This cap closes either end of an air cylinder and guides its rod. 20,000 a year. Distances run from the bracket face (0) toward the barrel.

- Bracket: 34 mm pilot hole, up to 12 mm thick, M6 screws on a 47 mm square.
- Four sleeve nuts, 10 × 23 mm, on that square, pulling 4.2 kN each on M6 tie rods.
- Barrel, 50 mm bore, 54 outside, starts at 27.5; O-ring 46 × 2.
- 20 mm rod: bush 23 × 15, wiper seal 28 × 7.
- Piston stops at 36.5 on a gasket 49.4 across and 3.5 high, with an inward lip, 43.5 × 1.2. Its 25 mm cushion sleeve then reaches 11.5; cushion seal 32 × 5.
- A bumper strikes the rod's exit at −15 with 4.4 kN.
- On one side: G1/4 port, and a cushion needle with M5 × 0.5 thread, 7.9 mm head, 5.5 × 1.5 O-ring and 9 mm circlip.
- Proof 15 bar; within 70 mm square; the same piece at both ends.

At 20,000 a year, with this many pockets, I die-cast the cap in A380 and machine the fits and holes. The block is 62 mm square. Pockets up to 23.5 mm deep leave thin ribs and corner posts. Three sides have 1° of draft; a slide forms the port side, which stays square.

Each sleeve nut sits in a 10.4 mm counterbore, 23.1 deep, with at least 1.8 mm of outside wall below its chamfer. Its 4.2 kN presses on about 38 mm², or 110 MPa, against a yield near 160.

The boss is 34 mm across. Its thinnest ring, round the rod seal's groove, has 292 mm², so the bumper's blow gives 15 MPa.

Port and needle lie on opposite sides of the centre line. A ring 9.5 mm deep, cored into the spigot, gathers the trapped cushion air, and a 1.8 mm drilling leads it to the needle. The cushion chamber keeps its cast skin, which is tighter than a cut surface.

The part in CadQuery (millimetres):

```python
"""End cap. One die casting for both ends."""

import math
import cadquery as cq

BORE = 50
LEAD_ANGLE, RAMP_ANGLE = 20, 30  # long and short lead-ins for seals and bushes
EDGE = 0.5  # broken edges and lead-in chamfers
FINE_EDGE = 0.3
CAP = 62
CAP_T = 27.5
CAP_R = 1.5
SIDE_DRAFT = 1  # on the three plain sides, from the inner face; the port side stays square
BOSS_D, BOSS_L, BOSS_EDGE = 34, 15, 0.5  # the rear cap's boss and pockets repeat the front's
HUB_D = 38
RIM = 2
POST_D = 13
RIB = 1.2
RIB_DROP, CROSS_RIB_DROP = 1.5, 4.5  # diagonal and cross ribs, below the outer face
POCKET_DEPTH = 23.5
POCKET_R, FLOOR_R, ROOT_R = 2, 1, 0.6
POCKET_DRAFT = 2
CAST_STOCK = 0.3  # on the faces that are turned
PORT_BOSS_D = 16.5
NEEDLE_BOSS_D = 11.5
PORT_FLOOR, NEEDLE_FLOOR = 10, 19.5  # the top pocket's depth on each side of the port's boss
TIE_PITCH = 47  # also the mounting square of the SC series, bore 50: four M6 at each end, for its feet and flanges; ISO 15552 mounts are another size
TIE_HOLE = 6.6
NUT_HOLE = 10.4
SPIGOT_D, SPIGOT_L = BORE - 0.1, 8
RING_GROOVE_D, RING_GROOVE_W, RING_LAND = 46.8, 2.65, 1.6
NOSE_D, NOSE_L = 44.6, 2.5  # carries the gasket
NECK_D, NECK_W = 43.5, 1.3  # catches the gasket's lip
MOAT_D, MOAT_W, MOAT_DEPTH, MOAT_DRAFT = 38, 3.4, 9.5, 3  # cores out the spigot and gathers the cushion air
MOUTH_D, MOUTH_L, MOUTH_LEAD = 23, 2.5, 0.8  # the wall round the mouth backs two thirds of the rod seal's heel
SEAL_D, SEAL_W = 28, 6  # groove of the rod seal
LAND_D, LAND_L = 21, 1  # the bush stops on this land
BUSH_D = 23
BUSH_L = 15
BUSH_LEAD = 1
CHAMBER_D, CHAMBER_DRAFT = 28, 2  # at its mouth; left as cast, so that its skin stays tight
CUSHION_GROOVE_D, CUSHION_GROOVE_W, CUSHION_LAND = 32, 5, 1.5
PORT_X, PORT_Z = 8.5, 15.5
PORT_D = 13.157
PORT_DRILL = 11.8
PORT_THREAD_L, PORT_DEPTH = 11.5, 14
DUCT_D, DUCT_DEPTH = 8, 28  # from the port into the cushion chamber
NEEDLE_X, NEEDLE_Z = -8, 20.5
CLIP_BORE = 9  # wider than the free O-ring, which passes the circlip's groove untouched
WELL_D, WELL_DEPTH = 8, 8  # the O-ring's bore, below a lead-in cone
CLIP_GROOVE_D, CLIP_GROOVE_W, CLIP_DEPTH = 9.4, 0.9, 1  # to DIN 472
NEEDLE_M, NEEDLE_PITCH, NEEDLE_TAP_DEPTH = 5, 0.5, 14.5
SEAT_D, SEAT_DEPTH, SEAT_END = 2, 15.8, 21.5
BYPASS_D = 1.8  # from the moat's floor to the needle
NUT_L = 23
NUT_SUNK = 0.1  # all but flush: an overtightened mounting screw draws the nut onto the bracket, which spares barrel and seats
HEIGHT = CAP / 2
SPIGOT_END = CAP_T + SPIGOT_L
NOSE_AT = SPIGOT_END - NOSE_L
RING_GROOVE_AT = CAP_T + RING_LAND
SEAL_AT = MOUTH_L - BOSS_L
BUSH_AT = SEAL_AT + SEAL_W + LAND_L
CHAMBER_AT = BUSH_AT + BUSH_L
CHAMBER_FLOOR_D = CHAMBER_D - 2 * (SPIGOT_END - CHAMBER_AT) * math.tan(math.radians(CHAMBER_DRAFT))
CUSHION_AT = SPIGOT_END - CUSHION_LAND - CUSHION_GROOVE_W
MOAT_FLOOR = SPIGOT_END - MOAT_DEPTH
BYPASS_Y = math.sqrt((MOAT_D / 2) ** 2 - NEEDLE_X**2)
WELL_LEAD_AT = CLIP_DEPTH + CLIP_GROOVE_W
WELL_LEAD = (CLIP_BORE - WELL_D) / 2 / math.tan(math.radians(LEAD_ANGLE))
NUT_SEAT = NUT_L + NUT_SUNK
TIE_PLACES = [(a * TIE_PITCH / 2, b * TIE_PITCH / 2) for a in (-1, 1) for b in (-1, 1)]


def slope(length, angle=LEAD_ANGLE):
    """What a cone of that half angle gains in diameter over a length."""
    return 2 * length * math.tan(math.radians(angle))


def turned(*corners):
    """A solid turned about z, from corners given as (diameter, z) or (diameter, z, radius)."""
    points = [(d / 2, z) for d, z, *_ in corners]
    section = cq.Sketch().polygon([*points, points[0]])
    for d, z, radius in (corner for corner in corners if len(corner) == 3):
        section.vertices(cq.selectors.NearestToPointSelector((d / 2, z, 0))).fillet(radius).reset()
    return cq.Workplane("XZ").placeSketch(section).revolve(360, (0, 0, 0), (0, 1, 0))


def band(inner, outer, start, width):
    """A ring, or the room of a groove."""
    return turned((inner, start), (outer, start), (outer, start + width), (inner, start + width))


def pocket_plans(*rib_angles):
    """What rim, corner posts, hub and the ribs at those angles leave open of the cap's outer face."""
    plan = (
        cq.Sketch()
        .rect(CAP - 2 * RIM, CAP - 2 * RIM)
        .rarray(TIE_PITCH + POST_D, TIE_PITCH + POST_D, 2, 2)
        .rect(2 * POST_D, 2 * POST_D, mode="s")
        .reset()
        .vertices(cq.selectors.BoxSelector((-HUB_D / 2, -HUB_D / 2, -1), (HUB_D / 2, HUB_D / 2, 1)))
        .fillet(POST_D / 2)
        .reset()
    )
    if rib_angles:
        plan.circle(HUB_D / 2, mode="s")
    for angle in rib_angles:
        plan.rect(2 * CAP, RIB, angle, mode="s")
    plan.clean()
    rounded = []
    for face in plan:
        corners = [v for v in face.Vertices() if not any(abs(abs(c) - TIE_PITCH / 2) < 0.01 for c in (v.X, v.Y))]
        rounded.append(face.fillet2D(POCKET_R, corners))
    return sorted(rounded, key=lambda face: face.Center().y)


def pocket(plan, depth, floor_r=0):
    """The room of one drafted pocket."""
    solid = cq.Solid.extrudeLinear(plan, cq.Vector(0, 0, depth + CAST_STOCK), taper=POCKET_DRAFT)
    room = cq.Workplane(obj=solid).translate((0, 0, -CAST_STOCK))
    if floor_r:
        room = room.faces(">Z").edges().fillet(floor_r)
    return room


def top_pocket(plan):
    """The pocket under the port side, whose floor runs over the bosses of needle and port."""
    tilt = math.radians(2 * POCKET_DRAFT)
    boss_r = PORT_BOSS_D / 2
    floor_corners = cq.selectors.BoxSelector(
        (1 - CAP / 2, NEEDLE_FLOOR - 0.01, -1), (CAP / 2 - 1, NEEDLE_FLOOR + 0.01, 1)
    ) + cq.selectors.BoxSelector((1 - CAP / 2, PORT_FLOOR - 0.01, -1), (CAP / 2 - 1, PORT_FLOOR + 0.01, 1))
    floor = (
        cq.Sketch()
        .push([(0, NEEDLE_FLOOR + CAP_T / 2)])
        .rect(CAP, CAP_T)
        .reset()
        .push([(NEEDLE_X, NEEDLE_Z)])
        .circle(NEEDLE_BOSS_D / 2)
        .reset()
        .push([(PORT_X, PORT_Z)])
        .circle(boss_r)
        .reset()
        .push([(PORT_X - boss_r * math.sin(tilt), PORT_Z + boss_r * math.cos(tilt))])
        .rect(PORT_BOSS_D, PORT_BOSS_D, 2 * POCKET_DRAFT)
        .reset()
        .push([(PORT_X + CAP / 2, PORT_FLOOR + CAP_T / 2)])
        .rect(CAP, CAP_T)
        .reset()
        .clean()
        .vertices(floor_corners)
        .fillet(FLOOR_R)
        .reset()
    )
    room = pocket(plan, CAP_T).cut(cq.Workplane("XZ").placeSketch(floor).extrude(-CAP))
    return room.edges("not |Y").filter(lambda e: e.BoundingBox().zmin > 0).fillet(ROOT_R)


def cap_block():
    """The cap's square block, pocketed and ribbed from its outer face. A slide forms the port side, which needs no draft."""
    *sides, top = pocket_plans(45, -45)

    # Down to the diagonal ribs, round the hub
    hub = cq.Solid.makeCone(
        HUB_D / 2, (HUB_D + slope(CAP_T, POCKET_DRAFT)) / 2, CAP_T, cq.Vector(0, 0, -CAST_STOCK), cq.Vector(0, 0, 1)
    )
    recess = pocket(pocket_plans()[0], RIB_DROP).cut(cq.Workplane(obj=hub))

    foot = HEIGHT - CAP_T * math.tan(math.radians(SIDE_DRAFT))
    front = (
        cq.Workplane("XZ")
        .polyline([(-foot, 0), (foot, 0), (HEIGHT, CAP_T), (-HEIGHT, CAP_T)])
        .close()
        .extrude(CAP, both=True)
    )
    side = (
        cq.Workplane("YZ")
        .polyline([(-foot, 0), (HEIGHT, 0), (HEIGHT, CAP_T), (-HEIGHT, CAP_T)])
        .close()
        .extrude(CAP, both=True)
    )
    block = front.intersect(side).edges("not #Z").fillet(CAP_R)
    block = block.cut(recess).cut(top_pocket(top))
    for plan in sides:
        block = block.cut(pocket(plan, CROSS_RIB_DROP))
    for plan in pocket_plans(0, 45, 90, -45)[:-2]:
        block = block.cut(pocket(plan, POCKET_DEPTH, FLOOR_R))
    return block


def moat():
    """The ring that is cored out of the spigot's face."""
    floor = MOAT_W - slope(MOAT_DEPTH, MOAT_DRAFT)
    return turned(
        (MOAT_D - floor, MOAT_FLOOR, ROOT_R), (MOAT_D + floor, MOAT_FLOOR, ROOT_R),
        (MOAT_D + MOAT_W, SPIGOT_END), (MOAT_D - MOAT_W, SPIGOT_END))


# Pilot boss, and the spigot with its O-ring groove and gasket seat
boss = cq.Workplane("XY").circle(BOSS_D / 2).extrude(-BOSS_L).faces("<Z").edges().chamfer(BOSS_EDGE)
inner_face = cq.Workplane("XY", origin=(0, 0, CAP_T))
spigot = inner_face.circle(SPIGOT_D / 2).extrude(SPIGOT_L - NOSE_L).faces(">Z").edges().chamfer(EDGE)
nose = (
    cq.Workplane("XY", origin=(0, 0, CAP_T))
    .circle(NOSE_D / 2)
    .extrude(SPIGOT_L)
    .faces(">Z")
    .edges()
    .chamfer(EDGE)
)
cap = (
    cap_block()
    .union(boss)
    .union(spigot)
    .union(nose)
    .cut(band(RING_GROOVE_D, BORE, RING_GROOVE_AT, RING_GROOVE_W))
    .cut(band(NECK_D, BORE, NOSE_AT, NECK_W))
    .cut(moat())
)

# Mouth, land, bush seat and cushion chamber, then the two seal grooves
cap = cap.cut(turned(
    (0, -BOSS_L), (MOUTH_D + slope(MOUTH_LEAD, RAMP_ANGLE), -BOSS_L), (MOUTH_D, MOUTH_LEAD - BOSS_L),
    (MOUTH_D, SEAL_AT + SEAL_W), (LAND_D, SEAL_AT + SEAL_W), (LAND_D, BUSH_AT),
    (BUSH_D, BUSH_AT), (BUSH_D, CHAMBER_AT - BUSH_LEAD), (BUSH_D + slope(BUSH_LEAD), CHAMBER_AT),
    (CHAMBER_FLOOR_D, CHAMBER_AT, ROOT_R), (CHAMBER_D, SPIGOT_END), (0, SPIGOT_END)))
cap = cap.cut(band(0, SEAL_D, SEAL_AT, SEAL_W))
cap = cap.cut(band(0, CUSHION_GROOVE_D, CUSHION_AT, CUSHION_GROOVE_W))
cap = (
    cap.edges("%CIRCLE")
    .filter(lambda e: abs(2 * e.radius() - CHAMBER_D) < 0.01 and abs(e.Center().z - SPIGOT_END) < 0.01)
    .chamfer(EDGE)
)

# Tie-rod holes, counterbored for the sleeve nuts
tie_hole = turned(
    (0, 0), (NUT_HOLE + 2 * FINE_EDGE, 0), (NUT_HOLE, FINE_EDGE), (NUT_HOLE, NUT_SEAT), (TIE_HOLE, NUT_SEAT),
    (TIE_HOLE, CAP_T - FINE_EDGE), (TIE_HOLE + 2 * FINE_EDGE, CAP_T), (0, CAP_T))
for x, y in TIE_PLACES:
    cap = cap.cut(tie_hole.translate((x, y, 0)))

# Port and its duct
port = turned(
    (0, 0), (PORT_D + 2 * FINE_EDGE, 0), (PORT_D, FINE_EDGE), (PORT_D, PORT_THREAD_L),
    (PORT_DRILL, PORT_THREAD_L), (PORT_DRILL, PORT_DEPTH),
    (DUCT_D, PORT_DEPTH), (DUCT_D, DUCT_DEPTH), (0, DUCT_DEPTH))
cap = cap.cut(port.rotate((0, 0, 0), (1, 0, 0), 90).translate((PORT_X, HEIGHT, PORT_Z)))

# Needle: mouth with its circlip groove, lead-in, well, thread and seat, and the bypass that leads to it
needle = turned(
    (0, 0), (CLIP_BORE + 2 * FINE_EDGE, 0), (CLIP_BORE, FINE_EDGE), (CLIP_BORE, CLIP_DEPTH),
    (CLIP_GROOVE_D, CLIP_DEPTH), (CLIP_GROOVE_D, WELL_LEAD_AT), (CLIP_BORE, WELL_LEAD_AT),
    (WELL_D, WELL_LEAD_AT + WELL_LEAD), (WELL_D, WELL_DEPTH),
    (NEEDLE_M, WELL_DEPTH), (NEEDLE_M, NEEDLE_TAP_DEPTH),
    (NEEDLE_M - NEEDLE_PITCH, NEEDLE_TAP_DEPTH), (NEEDLE_M - NEEDLE_PITCH, SEAT_DEPTH),
    (SEAT_D, SEAT_DEPTH), (SEAT_D, SEAT_END), (0, SEAT_END))
cap = cap.cut(needle.rotate((0, 0, 0), (1, 0, 0), 90).translate((NEEDLE_X, HEIGHT, NEEDLE_Z)))
bypass = (
    cq.Workplane("XY", origin=(NEEDLE_X, BYPASS_Y, NEEDLE_Z))
    .circle(BYPASS_D / 2)
    .extrude(SPIGOT_END - NEEDLE_Z)
)
cap = cap.cut(bypass)

result = cap
```
